Inside a solenoid lock, the armature must push a contact carrier down and be drawn down itself by a hand release. This part links the three. All distances are below the armature's underside, with the armature at rest; from there the whole set rises 3 mm and sinks 0.5.

The armature has a 5.0 bore, and under it lies a 0.2 shim with a 5.1 bore, to be held by your part. A spring of 5.8 inside diameter surrounds you down to 12.2. From 12.2 to 17.8 you pass a 5.8 bore in the magnet's fixed steel pole. A release washer, 5 x 10 x 1, has its top at 27.05. A crank presses it down with about 18 N, on one side only, 3 to 5 off the axis. The carrier's top is at 33.0.

A 3 mm rod slides through you. Your upper end, 20.6 above the underside, keeps its O-ring in place. When the door is pulled, the armature tilts by about 1.3°, and you must not jam or bend for good. Volume: 30,000 a year.

Passing through a magnet's pole rules out steel, which would lead flux past the gap. Brass does not, and it turns well. The part starts as drawn tube, 5.5 outside and 3.3 inside, so the rod's long bore need not be drilled.

The upper end is turned to 5.03 for a press fit, 6.8 mm long, in the armature. The shoulder below it holds the shim. From there the tube reaches up to the O-ring's seat.

Between two lands the tube is waisted to 4.95. In the pole's 5.8 bore this leaves 0.42 mm a side instead of 0.15, but not quite enough. With the armature 3 mm up, 1.3° swings the tube by 20.8 x tan 1.3° = 0.47 mm at the pole's lower end, so it touches there and rubs while the pull lasts. The last 0.05 mm bends it with about 3 x 100,000 x 0.05 x 2.475 / 20.8² = 86 MPa. Drawn brass springs back from that, and the tube is free again when the pull ends. Until then, with its second moment of area of 23.6 mm⁴, it presses on the pole with 3 x 100,000 x 23.6 x 0.05 / 20.8³ = 39 N. At a friction of 0.2 this holds the armature back with 8 N, nearly half of the release's 18 N. So that the tube cannot jam, its waist must be turned to 4.7 instead. This leaves 0.55 mm a side, more than the swing of 0.47, and a wall of 0.7 mm, twice that at the clip's groove. The foot keeps its diameter, which fits the washer.

The foot is also 4.95. Its washer sits between a shoulder and a clip in a 4.0 groove. The wall there is only 0.35 mm. The release pulls on its 4 mm² with 18 / 4 = 4.5 MPa and, pressing up to 5 mm off the axis, bends its section modulus of 3.4 mm³ with 18 x 5 / 3.4 = 26.5 MPa. Brass bears the sum, 31 MPa, with ease. The total length is 53.6 mm.

CAD program (FreeCAD, mm):

```python
"""Push tube. Pressed into the armature until its shoulder holds the shim; its end shuts the rod's O-ring in, and its foot carries the release washer.
The part's z runs up from its foot, 33.0 below the armature's underside at rest; the values named _Z are heights above the lock's lower end."""

import FreeCAD as App
import Part
from FreeCAD import Vector

STROKE, OVERRUN = 3, 0.5  # of armature and rod, and what both may go below their rest
LENGTH = 165
DIAL_Z = 87
CRANK_D = 4
THROW = 1.85
COLLAR_L = 23.5
YOKE_Z = 93.5
YOKE_T = 2
POLE_H = 18
CONE_H = 3.5
PRESS_L = 7
PRESS = 0.03
TUBE_D = 5.5
TUBE_SEAT = 5
TUBE_BORE = 3.3
SHIM_T = 0.2
ARMATURE_Z = YOKE_Z + YOKE_T + POLE_H - CONE_H + SHIM_T + OVERRUN
ARMATURE_TOP = LENGTH - COLLAR_L - STROKE
BLOCK_Z = 57.7
SET_PITCH = 24
CARRIER_H = 19
LOCK_Z = BLOCK_Z + SET_PITCH / 2 - STROKE / 2  # the carrier's middle, with the armature at rest
TUBE_Z = LOCK_Z + CARRIER_H / 2
TUBE_L = ARMATURE_TOP - PRESS_L - 0.2 - TUBE_Z
RELEASE_Z, RELEASE_T = DIAL_Z - THROW - CRANK_D / 2 + OVERRUN, 1  # top and thickness of the washer that the crank presses down
E_CLIPS = {4: (9, 0.7), 6: (12, 0.7)}  # DIN 6799: groove, outside, thickness


def turned(*points):
    """A piece turned about z from its half section (r, z)."""
    corners = [Vector(x, 0, z) for x, z in points]
    section = Part.Face(Part.makePolygon(corners + corners[:1]))
    return section.revolve(Vector(0, 0, 0), Vector(0, 0, 1), 360)


def groove_w(clip):
    return E_CLIPS[clip][1] + 0.05


TUBE_SHOULDER, TUBE_CLIP_AT = ARMATURE_Z - SHIM_T - TUBE_Z, RELEASE_Z - RELEASE_T - TUBE_Z
FOOT_D, FOOT_L = TUBE_SEAT - 0.05, RELEASE_Z - TUBE_Z + 0.1
TUBE_LAND, WAIST_TAPER = 2, 1  # a waist between the two lands gives the tube more room in the pole when a pull on the door tilts the armature
WAIST = [(TUBE_D, FOOT_L + TUBE_LAND), (FOOT_D, FOOT_L + TUBE_LAND + WAIST_TAPER), (FOOT_D, TUBE_SHOULDER - TUBE_LAND - WAIST_TAPER), (TUBE_D, TUBE_SHOULDER - TUBE_LAND)]

r, foot, seat, free, groove = TUBE_D / 2, FOOT_D / 2, (TUBE_SEAT + PRESS) / 2, TUBE_SEAT / 2 - 0.05, TUBE_CLIP_AT - groove_w(4)

result = turned((TUBE_BORE / 2, 0), (foot, 0), (foot, groove), (2, groove), (2, TUBE_CLIP_AT), (foot, TUBE_CLIP_AT), (foot, FOOT_L), (r, FOOT_L),
                *[(d / 2, z) for d, z in WAIST], (r, TUBE_SHOULDER),
                (seat, TUBE_SHOULDER), (seat, TUBE_SHOULDER + PRESS_L), (free, TUBE_SHOULDER + PRESS_L + 0.5), (free, TUBE_L), (TUBE_BORE / 2, TUBE_L))
Part.show(result)
```
